Under the plate sits an exchangeable die for a 20.5 mm punch. Heights run from the floor of its seat in the frame.

The seat is 38 H8, 16.5 deep, with an R2 corner and a 24 hole in the floor for slugs. An M6 set screw comes in radially at height 9 and can reach to 17 from the axis. It must stop the die lifting with the plate.

The punch face stops at height 16. Plate to 6 mm steel or 10 mm copper must lie on the die, not on the frame, and each slug must be pushed free in its own stroke. The frame flexes: the die moves sideways by about 0.17 on heavy plate and 0.4 in a stall, and punch and die must never touch. Force is 135 kN, or 305 kN in a stall. The user changes it by hand. 2,000 a year.

D2 at 60 HRC holds the edge. The die is turned and its flat milled while soft, then it is ground outside, in the land and on both faces.

It is 18 mm high, so it stands 1.5 mm proud of the frame and carries the plate. The hole is 21.5 mm, 0.5 mm a side round the punch, which leaves 0.1 mm for the play in the fits at the 0.4 mm shift in a stall. That margin is thin and is to be tested.

The land is 1.5 mm deep. The punch goes 2 mm in, so it pushes the slug past the land, and below it the hole widens to 22.5 mm.

A 2 mm chamfer underneath clears the seat's corner. The base then bears on 453 mm²: 305 kN / 453 = 673 MPa, which the frame's seat must stand too. The flat for the screw is 17.5 mm from the axis and 8 mm high, closed above and below, so the screw also holds the die down.

CAD program (build123d, mm):

```python
"""Die."""

from build123d import *

PLAY = 0.04  # off the shaft in a close running fit
SEAT_R = 2
PUNCH_D = 20.5
DIE_D = 38
DIE_HOLE = PUNCH_D + 1
DIE_H, DIE_LAND, DIE_EXIT, DIE_FLAT, DIE_FLAT_W = 18, 1.5, 22.5, 17.5, 8  # the punch pushes the slug right through the land


def turned(*outline):
    """Revolves an outline of (diameter, z) about Z; a third number rounds that corner."""
    with BuildPart() as part:
        with BuildSketch(Plane.XZ) as sketch:
            Polygon(*[(d / 2, z) for d, z, *_ in outline], align=None)
            for d, z, *radius in outline:
                if radius:
                    fillet(sketch.vertices().sort_by_distance((d / 2, z, 0))[0], radius[0])
        revolve(axis=Axis.Z)
    return part.part


DIE_OUT = [(DIE_D - PLAY - 2 * SEAT_R, 0), (DIE_D - PLAY, SEAT_R), (DIE_D - PLAY, DIE_H - 0.8), (DIE_D - PLAY - 1.6, DIE_H)]
DIE_IN = [(DIE_EXIT, 0), (DIE_HOLE, DIE_H - DIE_LAND), (DIE_HOLE, DIE_H)]

with BuildPart() as die:
    add(turned(*DIE_OUT, *DIE_IN[::-1]))
    with Locations((0, DIE_FLAT + DIE_D / 2, DIE_H / 2)):
        Box(DIE_D, DIE_D, DIE_FLAT_W, mode=Mode.SUBTRACT)

result = die.part
```
